- Two parallel suspension beams of a rover swing on this part. The same part is wanted at both ends of the beams.
- Datum: its back face, at mid-height.
- Behind it is either a 2.3 mm wall or a 4 mm plate, with clearance holes for M3 at ±13.47 mm in height. Screws come through from behind and reach 3.7 or 4 mm into the part.
- The beams' pivots lie 9.5 mm in front of the back face, also at ±13.47 mm. Each is an M3 screw, square to the beams' plane, with a clamped 7 mm bush flange against the part's side.
- Load: up to 125 N on one pivot, centred 3.7 mm outside that side face, when the rover lands on one wheel.
- Grit and dripping water.
- Sixteen a year.

Both pairs of holes share the same heights, so each pivot has a fixing screw behind it. The pull lies 3.7 + 3 = 6.7 mm to the side of that screw, however, and tips the mount on the back edge away from the beam, 3 mm from the screw's axis. The screw then bears 125 × (6.7 + 3) / 3 = 404 N. Over 3.7 mm of M3 thread that is about 15 MPa of shear in the aluminium, which it holds easily.

The mount is cut from 6 mm 6061-T6 plate. That leaves 1.5 mm on each side of the M3 threads in its back edge. The back holes are threaded 5 mm deep, enough for either screw, and their drill points stop about 1.3 mm short of the pivot holes.

The pivot holes are tapped through the 6 mm. The pivot screw is thus held by the mount as well as by its nut. In front of each pivot hole 2.5 mm of metal remains. Against tearing out, 125 N / (2 × 2.5 × 6) is only 4 MPa.

The mount is 35 mm high and 13.5 mm deep. A round waist leaves 6 mm of depth between the pivots, where little load passes. The laser cuts the outline; drilling and tapping follow from two sides.

The model, in CadQuery:

```python
"""Pivot mount."""

from math import sqrt
import cadquery as cq

M3 = 3
M3_CORE = 2.5
PITCH = 19.05
WIDE_XY = PITCH / sqrt(2)
MOUNT_T, MOUNT_H, MOUNT_WAIST, MOUNT_EAR, PIVOT_OUT = 6, 35, 6, 4, 9.5
MOUNT_TAP, MOUNT_DRILL = 5, 5.9


def tapped_from_back(y):
    """Blind M3 hole in the face x = 0 of a block that stands on z = 0."""
    return (
        cq.Workplane("XY", origin=(0, y, MOUNT_T / 2))
        .polyline([
            (0, 0),
            (0, M3 / 2),
            (MOUNT_TAP, M3 / 2),
            (MOUNT_TAP, M3_CORE / 2),
            (MOUNT_DRILL, M3_CORE / 2),
            (MOUNT_DRILL + 0.3 * M3_CORE, 0),
        ])
        .close()
        .revolve(360, (0, 0, 0), (1, 0, 0))
    )


def make_pivot_mount():
    """It lies on its side: its back is x = 0, its height runs along y from the middle, and the two pivots' axes lie along z."""
    depth, inner = PIVOT_OUT + MOUNT_EAR, 2 * WIDE_XY - MOUNT_H / 2
    waist = cq.Workplane("XY").center(MOUNT_WAIST + inner, 0).circle(inner).extrude(MOUNT_T)
    pivots = (
        cq.Workplane("XY")
        .pushPoints([(PIVOT_OUT, -WIDE_XY), (PIVOT_OUT, WIDE_XY)])
        .circle(M3 / 2)
        .extrude(MOUNT_T)
    )
    return (
        cq.Workplane("XY")
        .box(depth, MOUNT_H, MOUNT_T, centered=(False, True, False))
        .edges("|Z and >X")
        .fillet(1)
        .cut(waist)
        .cut(pivots)
        .cut(tapped_from_back(-WIDE_XY))
        .cut(tapped_from_back(WIDE_XY))
    )


result = make_pivot_mount()
```
